- Links a sprung stem to the ball of a suction cup, and leads the cup's air out to a hose.
- Datum: ball centre, Z up.
- Below: a ball, Z -9 to 12, bored through M12 x 1.25. It tilts 10° in a hub 65 mm across whose top is at Z 12, with a 24 mm mouth.
- Above: the stem, 15.8 mm thick, with an M12 x 1.25 end 18 mm long.
- A guide bush, bore 16 mm, has its lower face at Z 94 when the cup hangs. The cup can rise 30 mm; this part must then stop it.
- A spring, 20 mm inside and 25 mm outside, needs 58 mm below the bush.
- Side port, tapped G1/8, for a hose fitting with 8 mm of R1/8 taper thread, which seals by sealant in the thread and needs no flat face.
- Load up to 1.1 kN in tension; vacuum inside.
- 1,600 a year.

Everything but the port lies on one axis, so I turn it from free-cutting steel bar and zinc it.

From below: an M12 thread for the ball, an 18 mm neck, a 38 mm body from Z 17 to 36, and an 18.5 mm spigot up to Z 64. At 10° the neck stays inside the 24 mm mouth and the body's rim clears the hub by about 1.4 mm. The body's top seats the spring at the right length. The spigot guides the coils and meets the bush after exactly 30 mm.

Air comes up a 6 mm hole and leaves by the G1/8 port at Z 27. The stem's threaded hole comes down from the top and stops about 6 mm short of the air hole, so the stem's thread needs no seal.

The weakest section is the undercut: 10.2 mm outside and 6 mm inside leave 53 mm², or 21 MPa at 1.1 kN.

The part in OpenSCAD (millimetres):

```openscad
// Swivel.

$fn = 96;
eps = 0.01;

G18 = 9.73;
G18_CORE = 8.8;
FINE = 12;
FINE_CORE = 10.8;
UNDERCUT_D = 10.2;
UNDERCUT_W = 2.5;
DRILL_POINT = 118;
SHEET_T = 6;
LIP_Z = SHEET_T;
BUSH_Z = LIP_Z + 123;
PIVOT = 29;
PIVOT_Z = LIP_Z + PIVOT;
TRAVEL = 30;
BALL_TOP = 12;
NECK_D = 18;
NECK_END = -6;
SWIVEL_D = 38;
SWIVEL_UNDER = 17;
SWIVEL_TOP = 36;
SPIGOT_D = 18.5;
SPIGOT_TOP = BUSH_Z - TRAVEL - PIVOT_Z;  // guides the spring and ends the stem's travel
AIR_D = 6;
AIR_TOP = 28;
PORT_Z = 27;
PORT_TAP = 9;
PORT_DEPTH = 17;
STEM_TAP = 21;
STEM_DRILL = 25;
FINE_CHAMFER = 0.9;
SWIVEL_CHAMFER = 0.5;

// What a drill and a tap take out, from z = 0 downward.
module drilling(d, depth, thread = 0, thread_depth = 0) {
    point = d / 2 / tan(DRILL_POINT / 2);
    mouth = thread > 0
        ? [[d / 2, -thread_depth], [thread / 2, -thread_depth], [thread / 2, eps]]
        : [[d / 2, eps]];
    rotate_extrude()
        polygon(concat([[0, -depth - point], [d / 2, -depth]], mouth, [[0, eps]]));
}

module body() {
    rotate_extrude()
        polygon([
            [0, NECK_END],
            [FINE / 2 - FINE_CHAMFER, NECK_END],
            [FINE / 2, NECK_END + FINE_CHAMFER],
            [FINE / 2, BALL_TOP - UNDERCUT_W],
            [UNDERCUT_D / 2, BALL_TOP - UNDERCUT_W],
            [UNDERCUT_D / 2, BALL_TOP],
            [NECK_D / 2, BALL_TOP],
            [NECK_D / 2, SWIVEL_UNDER],
            [SWIVEL_D / 2, SWIVEL_UNDER],
            [SWIVEL_D / 2, SWIVEL_TOP - SWIVEL_CHAMFER],
            [SWIVEL_D / 2 - SWIVEL_CHAMFER, SWIVEL_TOP],
            [SPIGOT_D / 2, SWIVEL_TOP],
            [SPIGOT_D / 2, SPIGOT_TOP],
            [0, SPIGOT_TOP]
        ]);
}

difference() {
    body();

    // stem thread
    translate([0, 0, SPIGOT_TOP])
        drilling(FINE_CORE, STEM_DRILL, FINE, STEM_TAP);

    // air passage
    translate([0, 0, NECK_END])
        rotate([180, 0, 0])
            drilling(AIR_D, AIR_TOP - NECK_END);

    // side port
    translate([0, SWIVEL_D / 2, PORT_Z])
        rotate([-90, 0, 0])
            drilling(G18_CORE, PORT_DEPTH, G18, PORT_TAP);
}
```
